Design the socket in the back of a toy's battery box. Datum: middle of its outer face, flush with the box, z outward, the plug's cable toward -y. It comes from inside through a 16 mm square window in a 1.3 mm wall. The circuit board lies 5.8 behind the face. Four pins stand on the board at x = ±1.1 and ±3.3, y = -2.75. They are 1 x 0.3, widen to 1.7 behind the face, and end 1.6 in front of it. The plug's sprung legs press on their +y sides. The plug is hollow, 12.8 square and 1.9 deep, with an 8.2 gap in its cable-side wall and a 3.2 post at y = 4. It must fit one way round only. Children push it on with 20 N and pull it off. 50,000 a year.

Push and pull take different ways out, and that shapes the piece. For the pull, a flange behind the wall overlaps the window by 0.8 above and below. For the push, four legs, 2.2 mm across at the tip, stand on the board: even all 20 N on one leg's 3.8 mm² is 5.3 MPa. The two at x = ±3, y = 4 would not do alone, since the pins would share the load. Of a push at the middle the pins would take 20 x 4 / 6.75 = 12 N, on ledges of 0.17 x 0.3 at both edges of each shank: 0.41 mm² in all, or 29 MPa. ABS, which yields at about 40, bears that. But children also push off the middle: right over the pins, all 20 N would come on those ledges, at 49 MPa, and they would give way. So the other two legs stand at x = ±5, y = -5.5, and the four carry any push between them, even without the pins. The cell carrier's ribs back the board only from y = 0 to 8, so its designer is asked for two more, 1.1 thick, at x = ±5 from y = 0 to -8, ending 0.05 short of the board. At x = ±3 they would run into the outer pins' soldered ends, which is why these legs stand wider. ABS also gives the studs their grip.

On the face stands a block 12.84 wide and 1.8 high, which the 12.8 plug grips. Two studs at x = ±4 take the plug's post between them. An 8 mm key fills the gap in the plug's wall, so the plug cannot go on turned.

Slots of 1.3 x 2.1 give the sprung legs room beside the pins. Behind each, two grooves 1.64 apart grip the pin's 1.7 shank and hold it in line for soldering. The mould parts behind the face, and its core forms the grooves. The key ends at y = -7.6, where the face's 0.3 chamfer begins: run out to y = -7.8, it would leave an undercut of 0.2 beneath its end, and the mould could not open cleanly. It still reaches 1.2 into the gap in the plug's wall.

The part in CadQuery (millimetres):

```python
"""Outlet."""

import math

import cadquery as cq

PITCH = 8
PLAY = 0.2
STUD_D = 4.88
STUD_H = 1.7
LEAD_IN = 0.3
CONTACT_PITCH = 2.2
CONTACT_X = [(k - 1.5) * CONTACT_PITCH for k in range(4)]
CONTACT = (1, 0.3)  # width, thickness
CONTACT_Y = -2.75
SLOT = (1.3, 2.1)  # width, length
SLOT_Y = CONTACT_Y - CONTACT[1] / 2 - 0.15 + SLOT[1] / 2
BLOCK = (12.84, 6.4, 1.8)  # width, depth, height
KEY_W = 8
OUTLET_W = 2 * PITCH - PLAY
CONTACT_SHOULDER = 1.7
BOARD_T = 1
BOX_Y = 27.8
BOX_WALL = 1.3
BOX_BOARD_Y = 21
OUTLET_LEGS = ((6, PITCH / 2), (10, -5.5))  # each pair's pitch and y
OUTLET_STAND = BOX_Y - BOX_BOARD_Y - BOARD_T
UP = (True, True, False)


def block(x0, x1, y0, y1, z0, z1):
    """A square feature between two corners."""
    return cq.Workplane(origin=(x0, y0, z0)).box(x1 - x0, y1 - y0, z1 - z0, centered=False)


def outlet_top():
    """What stands on an outlet: two studs, the contact block and the key."""
    top = cq.Workplane(origin=(0, (BLOCK[1] - BLOCK[0]) / 2, 0)).box(*BLOCK, centered=UP)
    # the key ends where the face's chamfer begins, so that the mould opens
    key = block(-KEY_W / 2, KEY_W / 2, LEAD_IN - OUTLET_W / 2, SLOT_Y, 0, BLOCK[2] - 0.1)
    studs = (
        cq.Workplane(origin=(0, PITCH / 2, 0))
        .rarray(PITCH, PITCH, 2, 1)
        .circle(STUD_D / 2)
        .extrude(STUD_H)
        .faces(">Z")
        .edges()
        .chamfer(0.2)
    )
    return top.union(key).union(studs)


def outlet_slots(size=SLOT, y=SLOT_Y):
    return cq.Workplane().pushPoints([(x, y) for x in CONTACT_X]).rect(*size)


half, back = OUTLET_W / 2, -BOX_WALL
outlet = block(-half, half, -half, half, back, 0).faces(">Z").edges().chamfer(LEAD_IN)
outlet = outlet.union(outlet_top())

# the flange bears behind the frame's window, and four legs stand on the board, on both sides of the pins
flange = (
    cq.Workplane(origin=(0, 0, back - 1))
    .rect(OUTLET_W, OUTLET_W + 1.8)
    .rect(OUTLET_W - 2.6, OUTLET_W - 0.8)
    .extrude(1)
)
outlet = outlet.union(flange)
for pitch, y in OUTLET_LEGS:
    for x in (-pitch / 2, pitch / 2):
        leg = cq.Solid.makeCone(1.1, 1.2, OUTLET_STAND - BOX_WALL, cq.Vector(x, y, -OUTLET_STAND))
        outlet = outlet.union(cq.Workplane(obj=leg))

outlet = outlet.cut(outlet_slots().extrude(BLOCK[2]))

# behind each slot, two grooves grip the edges of a pin's shank
groove = (CONTACT_SHOULDER - 0.06, CONTACT[1])
outlet = outlet.cut(outlet_slots(groove, CONTACT_Y).extrude(back))
outlet = outlet.cut(outlet_slots((CONTACT[0], CONTACT[0]), CONTACT_Y + 0.25).extrude(back))
flare = 2 * LEAD_IN * math.tan(math.radians(20))
for x in CONTACT_X:
    lead_in = (
        cq.Workplane(origin=(x, CONTACT_Y, back))
        .rect(groove[0] + flare, groove[1] + flare)
        .workplane(offset=LEAD_IN)
        .rect(*groove)
        .loft()
    )
    outlet = outlet.cut(lead_in)

result = outlet
```
